- **Job:** steady the free end of an electronics tray inside a closed tube. The tray is screwed to the rear cap; the front cap goes on last, blind, and carries two of these parts.
- **Datum:** the front cap's inner face and its axis.
- **Tray:** 3 mm sheet, its middle 6.5 mm below the axis, its edge ending 9 mm from the face.
- **Place:** centred 47.8 mm to each side of the axis. The cap's bore has a radius of 53 mm, and bent tabs of the tray reach out to 43 mm. Beside the fork, the control board, 6.5 mm above the sheet's middle, reaches out to 45 mm on both sides, and so does the modem under the sheet on one side.
- **Catch:** the tray may arrive 5 mm too high or too low.
- **Load:** 20 N up or down in a knock; the tray must stay free to slide lengthways.
- **Surroundings:** dry air, warm. 120 a year.

Blind fitting calls for a fork with a wide mouth. The mouth is 14 mm at its tip and narrows over 7 mm to a slot of 3.5 mm. A 3 mm sheet is caught even 5.5 mm off centre, then held with 0.5 mm of play.

The slot's floor lies 7 mm from the cap, 2 mm short of the tray's edge, so the sheet can grow with heat without pushing the fork.

Width is scarce between control board and bore. At 4.4 mm wide and 18 mm high, the fork clears the board and the modem by 0.6 mm, and its lowest outer corner clears the bore by about 0.7 mm. The height leaves prongs 7 mm deep at the root, where 20 N makes only some 4 MPa.

The back is a plain flat for bonding, which spares the pressure cap two threaded holes. The profile is the same right through, so it prints flat in tough resin and serves both sides.

The model, in FreeCAD:

```python
"""Tray guide. A fork with a wide mouth; its back, y = 0, is bonded to the front cap.

x runs upwards from the middle of the tray's sheet, 6.5 mm below the cap's axis; z runs across, from the middle of the fork's width.
"""

import FreeCAD as App
import Part
from FreeCAD import Vector

HOUSING_Y = (-210, 30)
CAP_PLATE = {"front": 7, "rear": 10}
TRAY_T = 3
TRAY_FRONT = -194
FRONT_WALL = HOUSING_Y[0] + CAP_PLATE["front"]
GUIDE_W = 4.4
GUIDE_L = 21
GUIDE_H = 18
GUIDE_PLAY = 0.5


def both_sides(half):
    """The corners of one half, x > 0, and of its mirror image."""
    return half + [(-x, y) for x, y in half[::-1]]


slot = (TRAY_T + GUIDE_PLAY) / 2
corners = both_sides([(GUIDE_H / 2, 0), (GUIDE_H / 2, GUIDE_L), (GUIDE_H / 2 - 2, GUIDE_L), (slot, GUIDE_L - 7), (slot, TRAY_FRONT - FRONT_WALL - 2)])
points = [Vector(x, y, -GUIDE_W / 2) for x, y in corners]
profile = Part.Face(Part.makePolygon(points + points[:1]))

result = profile.extrude(Vector(0, 0, GUIDE_W))
Part.show(result)
```
